- Crosses a folded steel case and carries three 120 mm fans (holes 105 apart) or a 360 mm radiator, 25 N in all.
- Datum: middle of the case's lower front edge; x right, y back, z up; mm.
- Sides: inner faces at x ±213.8; from z 156 up they lean in, to ±212.2 at z 162.5. Floor: z 1.2.
- Rims overhang both sides at the top and leave 406 between them. The wall goes in from above, past them.
- M3 screws come in through the sides at y 155, z 64 and 146, and through the floor at y 152, x -44.5 and 62.5. The same set repeats 13.5 and 27 further back, so the wall can be moved.
- Slide-rail collars, 5.2 across, stand 1.3 in from the sides at z 88.5.
- Cables cross the floor at both sides and need 25 of height.
- Air must pass freely. 3,000 a year.

Getting it in decides the shape. The wall is 427.3 long, 0.15 short of each side, but the rims leave 406. Turned 22 degrees it takes 427.3 cos 22 + 14 sin 22 = 401, so it drops through and is then turned square. The side flanges are 14 deep and split round z 88.5, so that they pass the rail collars.

It is punched and folded from 1.2 galvanised sheet and stays bare. The fan field stands from z 36 to 156. Each seat has 45 square holes of 13.5 with webs of 2, which keeps the wall open and still joined across.

In the middle a foot 138 wide runs down to the floor. On either side of it the wall ends in a folded lip at z 32, so the cables get 30.8 and a flat face over them. The lip's front edge and the upright sides of the foot are still cut edges, and must be deburred so that they don't chafe the cables. Tapped M3 collars in flanges and foot take the six screws at any of the three places.

The model, in FreeCAD:

```python
"""Middle wall."""

from math import copysign, hypot, sqrt
import FreeCAD as App
import Part
from FreeCAD import Vector

T, R = 1.2, 1.2                         # thickness and inside bend radius
BEND = T + R
TAP, COLLAR = 3, 1.1                    # diameter of a tapped hole and height of its collar
FAN_CLEAR = 5.2
SIDES = (-1, 1)
WIDTH = 430
HEIGHT = 177
INNER = WIDTH / 2 - T
MID = HEIGHT / 2
WALL_FLANGE = 14
FAN120, FAN120_HOLES, CELL, CELL_PITCH, CELLS = 120, 105, 13.5, 15.5, (7, 60)
MIDDLE_FANS = (9, 96)
MIDDLE_Y = 163
MIDDLE_Z = (32, 160)
MIDDLE_SCREW_Y, MIDDLE_SCREW_Z, MIDDLE_TABS = 155, (64, 146), (48, 154)
MIDDLE_PLAY = 0.15
FOOT_WIDTH, FOOT_LENGTH, FOOT_SCREWS = 138, 17, 107


def on_plane(plane, x, y, offset):
    """Vector from coordinates in the XY or YZ plane and an offset along its normal."""
    return Vector(x, y, offset) if plane == "XY" else Vector(offset, x, y)


def folded(plane, corner, legs, start, end):
    """Sheet with one bend, from start to end along the plane's normal.

    Its outer faces meet at the corner; the legs are their signed lengths along x and y.
    """
    a, b = (abs(leg) for leg in legs)

    def at(u, v):
        return on_plane(
            plane, corner[0] + copysign(u, legs[0]), corner[1] + copysign(v, legs[1]), start)

    outside, inside = BEND - BEND * sqrt(0.5), BEND - R * sqrt(0.5)
    profile = [
        Part.LineSegment(at(a, 0), at(BEND, 0)),
        Part.Arc(at(BEND, 0), at(outside, outside), at(0, BEND)),
        Part.LineSegment(at(0, BEND), at(0, b)),
        Part.LineSegment(at(0, b), at(T, b)),
        Part.LineSegment(at(T, b), at(T, BEND)),
        Part.Arc(at(T, BEND), at(inside, inside), at(BEND, T)),
        Part.LineSegment(at(BEND, T), at(a, T)),
        Part.LineSegment(at(a, T), at(a, 0)),
    ]
    wire = Part.Wire([curve.toShape() for curve in profile])
    return Part.Face(wire).extrude(on_plane(plane, 0, 0, end - start))


def tapped_collars(body, plane, outer, way, points):
    """Collars on the inner face of a sheet whose outer face is at an offset from the plane."""
    direction = on_plane(plane, 0, 0, way)
    collars = [
        Part.makeCylinder((TAP + T) / 2, COLLAR, on_plane(plane, x, y, outer + way * T), direction)
        for x, y in points]
    holes = [
        Part.makeCylinder(TAP / 2, T + COLLAR, on_plane(plane, x, y, outer), direction)
        for x, y in points]
    return body.fuse(collars).cut(holes)


def grille(pitch, count, radius):
    """The centres of a field of square holes, less those that lie beyond the radius."""
    steps = [(i - (count - 1) / 2) * pitch for i in range(count)]
    return [(x, y) for x in steps for y in steps if hypot(x, y) < radius]


edge = INNER - MIDDLE_PLAY
flat_x = edge - BEND
low, high = MIDDLE_Z
foot = [MIDDLE_FANS[0] + s * FOOT_WIDTH / 2 for s in SIDES]

sheets = [
    folded("YZ", (MIDDLE_Y, high), (-WALL_FLANGE, low + BEND + T / 2 - high), -flat_x, flat_x),
    folded("YZ", (MIDDLE_Y, T), (-FOOT_LENGTH, MID - T), *foot),
]
for span in ((BEND - flat_x, foot[0] - 5), (foot[1] + 5, flat_x - BEND)):       # cables pass under these lips
    sheets.append(folded("YZ", (MIDDLE_Y, low), (4 - WALL_FLANGE, MID - low), *span))
# The side flanges are split so that they pass the rail collars
for span in ((MIDDLE_TABS[0], MID - 4), (MID + 4, MIDDLE_TABS[1])):
    for s in SIDES:
        sheets.append(folded("XY", (s * edge, MIDDLE_Y), (-s * edge, -WALL_FLANGE), *span))
wall = sheets[0].multiFuse(sheets[1:]).removeSplitter()

for s in SIDES:
    wall = tapped_collars(wall, "YZ", s * edge, -s, [(MIDDLE_SCREW_Y, z) for z in MIDDLE_SCREW_Z])
wall = tapped_collars(
    wall, "XY", T, 1,
    [(MIDDLE_FANS[0] + s * FOOT_SCREWS / 2, MIDDLE_Y - FOOT_LENGTH + 6) for s in SIDES])

# Three grilles with the holes of 120 mm fans
openings = []
for x in (-FAN120, 0, FAN120):
    seat = Vector(MIDDLE_FANS[0] + x, MIDDLE_Y - T, MIDDLE_FANS[1])
    for u, v in grille(CELL_PITCH, *CELLS):
        openings.append(Part.makeBox(CELL, T, CELL, seat + Vector(u - CELL / 2, 0, v - CELL / 2)))
    for i in SIDES:
        for j in SIDES:
            screw = seat + Vector(i * FAN120_HOLES / 2, 0, j * FAN120_HOLES / 2)
            openings.append(Part.makeCylinder(FAN_CLEAR / 2, T, screw, Vector(0, 1, 0)))
wall = wall.cut(openings)

result = wall.removeSplitter()
Part.show(result)
```
